Two roller microswitches tell a robot's controller that its steering has gone too far. One finger, turning with the steering shaft, works both.

- Shaft: 10 mm, plain, rising from a shoulder. A fixed plate lies 9 mm above the shoulder.
- Rollers: 4.8 mm across, 3.2 mm wide, their middles 3.9 mm above the shoulder. At rest their nearest point is 27.4 mm from the shaft's axis. They may be pushed out by 2.9 mm at most.
- They stand 69 degrees to either side of the finger's straight-ahead direction. The switches must open at about 62 degrees, with a little adjustment of their own; a hard stop follows at 65.
- The finger must be set to straight ahead at assembly and then stay there.
- One a year.

The rollers must be lifted gently and never beyond their travel. The tip is therefore 30 mm from the axis: it lifts a roller by 30 - 27.4 = 2.6 mm of the 2.9 it has, so full contact doesn't crush the switch, unless it is set more than 0.3 mm further in.

The arm is 18 mm wide and narrows over its last 7 mm to a 5 mm tip. Its wide corners stay 24.7 mm from the axis, inside the rollers, so a roller always meets the ramp first. Both flanks are alike and serve both switches.

Being flat, it is cut by laser from 6061 plate. At 6.35 mm it covers the roller's width and fits under the fixed plate. The bore is reamed to 10 mm. A 22 mm hub leaves 6 mm of wall for an M4 set screw, which lets the finger be turned to straight ahead and locked.

The part in OpenSCAD (millimetres):

```openscad
// Limit finger. It points along -x. A switch's roller climbs a ramp and then rides on the tip, so that the steering can't crush it.

$fn = 96;

PLATE = 6.35;
STEERER_STUB_D = 10;
FINGER_HUB_D = 22;
FINGER_WIDE = 18;
FINGER_TIP = 5;
FINGER_RAMP = 7;
FINGER_LONG = 30;

FILLET = 1.5;
COUNTERSINK = 0.3;
SCREW_D = 4;
eps = 0.01;

flank = [[0, FINGER_WIDE / 2], [FINGER_RAMP - FINGER_LONG, FINGER_WIDE / 2], [-FINGER_LONG, FINGER_TIP / 2]];

module outline() {
    // Inner fillets, where the finger meets the hub
    offset(r = -FILLET) offset(delta = FILLET) {
        circle(d = FINGER_HUB_D);
        // Outer fillets, at the ramps and the tip
        offset(r = FILLET) offset(delta = -FILLET)
            polygon(concat(flank, [for (i = [len(flank) - 1:-1:0]) [flank[i].x, -flank[i].y]]));
    }
}

difference() {
    linear_extrude(PLATE) outline();

    // Steerer stub's hole, countersunk at the top
    translate([0, 0, -eps])
        cylinder(d = STEERER_STUB_D, h = PLATE + 2 * eps);
    translate([0, 0, PLATE - COUNTERSINK])
        cylinder(r1 = STEERER_STUB_D / 2, r2 = STEERER_STUB_D / 2 + COUNTERSINK + eps, h = COUNTERSINK + eps);

    // Cross hole, from the bore out through the hub's +x side
    translate([0, 0, PLATE / 2])
        rotate([0, 90, 0])
            cylinder(d = SCREW_D, h = FINGER_HUB_D / 2 + 2);
}
```
